Please design the post that holds the electronics deck above the chassis plate of a wheeled greeter robot. Each robot has four, so we need 160 a year.

The chassis plate is 8 mm steel and the deck is 6 mm aluminium. Their facing sides are parallel and 146 mm apart. Each plate has a 9 mm hole on the post's axis, and both plates can be reached from their far sides. The chassis plate comes off downward for service, and the deck stays.

The worst load is a guest pushing the robot's chest: about 200 N along one post, either way, with 15 N sideways. The foot of the battery cage ends 14 mm from the axis, so stay inside that radius. It is dry indoors, and the robot's total mass is limited.

The gap fixes the length at 146 mm. The rest is a stiff spacer that can be screwed from both sides, so I turn it from 20 mm 6061-T6 bar, face it, and tap M8 in both ends.

The load is small. The 15 N sideways gives 15 × 73 = 1.1 N m at each end, about 1.4 MPa. The diameter comes from the thread instead: 20 mm leaves 6 mm of metal round an M8 and a broad face on each plate, and it stays 4 mm inside the room limit.

Each thread is 16 mm deep, with the core hole running on below it. An M8 x 20 screw then engages 12 mm through the steel plate and 14 mm through the deck without bottoming. A post weighs about 120 g; in steel it would be 345 g. The ends have 0.5 mm chamfers so that the faces seat flat.

The model, in CadQuery:

```python
"""Deck post."""

import cadquery as cq

PITCH = {2.5: 0.45, 3: 0.5, 4: 0.7, 5: 0.8, 6: 1.0, 8: 1.25}
TAP_DRILL = {2.5: 2.05, 3: 2.5, 4: 3.3, 5: 4.2, 6: 5.0, 8: 6.8}
LEAD_IN = 0.5
CHASSIS_Z = 88
CHASSIS_T = 8
CHASSIS_TOP = CHASSIS_Z + CHASSIS_T
POST_D = 20
DECK_TOP = 248
DECK_T = 6
DECK_Z = DECK_TOP - DECK_T


def tap_blind(body, face, d, depth):
    """A thread, and its core hole three pitches deeper."""
    return (
        body.faces(face).workplane().hole(d, depth)
        .faces(face).workplane().hole(TAP_DRILL[d], depth + 3 * PITCH[d])
    )


def pillar(d, length, thread, depth):
    post = cq.Workplane("XY").circle(d / 2).extrude(length).edges("%CIRCLE").chamfer(LEAD_IN)
    for end in (">Z", "<Z"):
        post = tap_blind(post, end, thread, depth)
    return post


DECK_POST = (POST_D, DECK_Z - CHASSIS_TOP, 8, 16)  # diameter, length, thread, its depth

result = pillar(*DECK_POST)
```
